This arm holds one motor of a small quadcopter out from its body, and 800 are needed a year. Measured inward from the motor's axis, two M3 screws on the arm's centre line clamp its root between two flat plates, at 68 and 83.5 mm; the upper plate reaches 6.25 mm outward past the first screw. The motor stands on top, on four M3 screws at 45° to the arm on a 16 mm circle (19 mm for other motors), and its central end screw, with a 7 mm head, must be reached from below. It lifts with 14 N and twists with up to 0.15 N·m. After a crash the pilot should get the arm out by removing only one root screw, and our shop can't cut carbon-fibre laminate.

Bending at the root decides the section. At the outer screw the moment is 14 × 68 = 952 N·mm. An arm 10 mm wide and 5 mm thick keeps 6.8 mm beside the 3.2 mm hole, so the stress is 952 / (6.8 × 25 / 6) = 34 MPa. I take 100 MPa as the strength of phenolic laminate, the sheet we can rout.

The inner screw sits in a slot that is open at the arm's end. With the outer screw out and the inner one slack, the arm slides away from the body.

The pad widens round the motor. Four radial slots take any screw circle from 16 to 19 mm, and an 8 mm hole in the middle passes the end screw's head. A rounded triangular opening lightens the tip outside the motor screws, where the arm carries no thrust. Everything is a through cut in one flat sheet, so the arm needs only a router and stays a cheap spare.

CAD program (FreeCAD, mm):

```python
"""Rear arm."""

import math
import FreeCAD as App
import Part
from FreeCAD import Vector

ARM_T = 5
M3_HOLE = 3.2
OUTER, INNER = 68, 83.5
ARM_W, ARM_TIP, ROOT_PAST = 10, 20.5, 4
MOTOR_CIRCLES = (16, 19)  # M3 motor patterns
SHAFT_HOLE = 8  # passes the motor's end screw
Z = Vector(0, 0, 1)


def both_sides(half):
    return half + [(-x, y, r) for x, y, r in reversed(half)]


def outline(points):
    """A plate through corners (x, y, radius), counter-clockwise."""
    corners = []
    for i, (x, y, r) in enumerate(points):
        p = Vector(x, y, 0)
        back = (Vector(*points[i - 1][:2], 0) - p).normalize()
        onward = (Vector(*points[(i + 1) % len(points)][:2], 0) - p).normalize()
        half_angle = back.getAngle(onward) / 2
        setback = r / math.tan(half_angle)
        middle = (back + onward).normalize() * (r / math.sin(half_angle) - r)
        corners.append((p + back * setback, p + middle, p + onward * setback))
    edges = []
    for (start, middle, end), following in zip(corners, corners[1:] + corners[:1]):
        edges.append(Part.Arc(start, middle, end).toShape())
        edges.append(Part.LineSegment(end, following[0]).toShape())
    return Part.Face(Part.Wire(edges)).extrude(Z * ARM_T)


def slot(x1, x2):
    """An M3 slot along x, with its end centres at x1 and x2."""
    r = M3_HOLE / 2
    wire = Part.Wire([
        Part.LineSegment(Vector(x1, -r, 0), Vector(x2, -r, 0)).toShape(),
        Part.Arc(Vector(x2, -r, 0), Vector(x2 + r, 0, 0), Vector(x2, r, 0)).toShape(),
        Part.LineSegment(Vector(x2, r, 0), Vector(x1, r, 0)).toShape(),
        Part.Arc(Vector(x1, r, 0), Vector(x1 - r, 0, 0), Vector(x1, -r, 0)).toShape(),
    ])
    return Part.Face(wire).extrude(Z * ARM_T)


def motor_slots(angles):
    """Radial slots that take both motor patterns."""
    small, large = MOTOR_CIRCLES
    return [slot(small / 2, large / 2).rotated(Vector(0, 0, 0), Z, angle) for angle in angles]


root = -INNER - ROOT_PAST
half = [(ARM_W / 2, root, 2), (ARM_W / 2, -15.5, 14), (12.3, -6.6, 4), (7.3, 0, 3.5), (11.6, 6, 3.8), (2, ARM_TIP, 2)]
plate = outline(both_sides(half))
plate = plate.cut(outline([(6.2, 8.8, 2), (0, 19, 1.5), (-6.2, 8.8, 2)]))
for motor_slot in motor_slots(range(45, 360, 90)):
    plate = plate.cut(motor_slot)
root_slot = slot(-ROOT_PAST, ROOT_PAST).rotated(Vector(0, 0, 0), Z, 90)
plate = plate.cut(root_slot.translated(Vector(0, root, 0)))
plate = plate.cut(Part.makeCylinder(SHAFT_HOLE / 2, ARM_T))
plate = plate.cut(Part.makeCylinder(M3_HOLE / 2, ARM_T, Vector(0, -OUTER, 0)))

result = plate
Part.show(result)
```
